- Drives the roll axis of a drone's camera mount from a small servo.
- Mating gear: 48 teeth, module 1, 20° pressure angle, 3 mm wide, of anodised 6061-T6 aluminium. The servo's mount will be placed to suit the pinion and can slide to set the mesh.
- Servo: 0.45 N m stalled, 0.15 N m continuous, 600°/s. Its output is a 21-tooth serration of 4.8 mm, with an M2 thread in the end.
- Datum: the servo's ears. Its collar ends at 10.8 mm, its output at 13.8 mm, and the gear runs from 12 to 15 mm.
- The camera's weight needs 0.17 N m at the roll axis. Twice that must be held continuously, at 150°/s or faster.
- Open to dust, without regular lubrication.
- 100 a year.

Holding 0.34 N m from 0.15 needs a ratio of at least 2.4 with 5% lost in the teeth, and the speed allows at most 4. Sixteen teeth give 3:1, so the axis gets 0.43 N m and 200°/s.

At stall the tooth force is 0.45 / 0.008 = 56 N. Over the gear's 3 mm width that makes about 65 MPa at the tooth's root, well inside what 6061-T6 bears. Aluminium keeps the pinion light. Left bare, it would gall and wear on the aluminium gear, in dust and without grease, so it is hard-anodised 25 µm thick and sealed with PTFE. The layer thickens each tooth by about 0.025 mm, which is made up for as the mesh is set. In the socket it takes up less than half of the play, so the pinion still slides onto the output.

The blank is turned, its serrated socket is broached and the teeth are hobbed. The pinion is 5 mm wide and starts at 11.3 mm, so it clears the servo's collar by 0.5 mm and overlaps the gear on both sides.

The socket is 2.5 mm deep, as far as the output reaches. Beyond it only a 2.4 mm hole goes on, and the M2 screw clamps the remaining web. Such a blind socket takes a rotary broach, but serrations right down to the floor would leave the broach no room to run out or for its chips. So a groove 5 mm in diameter and 0.8 mm wide is turned at the floor before broaching; the 1.7 mm of serrations that remain bear the stall torque at about 21 MPa. The teeth are thinned by 0.04 mm for backlash.

CAD program (CadQuery, mm):

```python
"""Roll pinion. Its face toward the servo lies at z = 0, which is 11.3 mm above the servo's ears."""

import math
import cadquery as cq

M2_CLEAR = 2.4
MODULE = 1
ROLL_TEETH = 16
BACKLASH = 0.04
PINION_T = 5
SPLINE_D = 4.8
SPLINE_TOP = 13.8
SPLINE_TEETH = 21
SPLINE_DEEP = 0.3
SPLINE_PLAY = 0.04
GROOVE_D = 5
GROOVE_W = 0.8
PINION_Z = 11.3


def polar(r, angle):
    return r * math.cos(math.radians(angle)), r * math.sin(math.radians(angle))


def teeth_outline(teeth):
    """Involute teeth of 20 degrees, one of them on +x."""
    pitch = MODULE * teeth / 2
    base, root, tip = pitch * math.cos(math.radians(20)), pitch - 1.25 * MODULE, pitch + MODULE
    involute = lambda r: math.degrees(math.tan(a := math.acos(min(base / r, 1))) - a)
    half = lambda r: 90 / teeth - math.degrees(BACKLASH / 2 / pitch) + involute(pitch) - involute(r)
    outline = cq.Workplane("XY").moveTo(*polar(root, -half(root)))
    for k in range(teeth):
        at = lambda r, s, more=0: polar(r, 360 * (k + more) / teeth + s * half(r))
        outline = (
            outline.threePointArc(at(pitch, -1), at(tip, -1))
            .threePointArc(at(tip, 0), at(tip, 1))
            .threePointArc(at(pitch, 1), at(root, 1))
        )
        if k < teeth - 1:
            outline = outline.lineTo(*at(root, -1, 1))
    return outline.close()


def serration(play=0):
    """Corners of a servo's splined output, or with play of its socket."""
    return [polar(SPLINE_D / 2 + play - SPLINE_DEEP * (k % 2), 180 * k / SPLINE_TEETH) for k in range(2 * SPLINE_TEETH)]


teeth = ROLL_TEETH

# slides on the servo's 21-tooth spline
socket = cq.Workplane("XY").polyline(serration(SPLINE_PLAY)).close().extrude(SPLINE_TOP - PINION_Z)
# the broach runs out in this groove
groove = cq.Workplane("XY", origin=(0, 0, SPLINE_TOP - PINION_Z)).circle(GROOVE_D / 2).extrude(-GROOVE_W)

result = (
    teeth_outline(teeth)
    .extrude(PINION_T)
    .cut(socket)
    .cut(groove)
    .faces(">Z")
    .workplane(origin=(0, 0, PINION_T))
    .hole(M2_CLEAR)
)
```
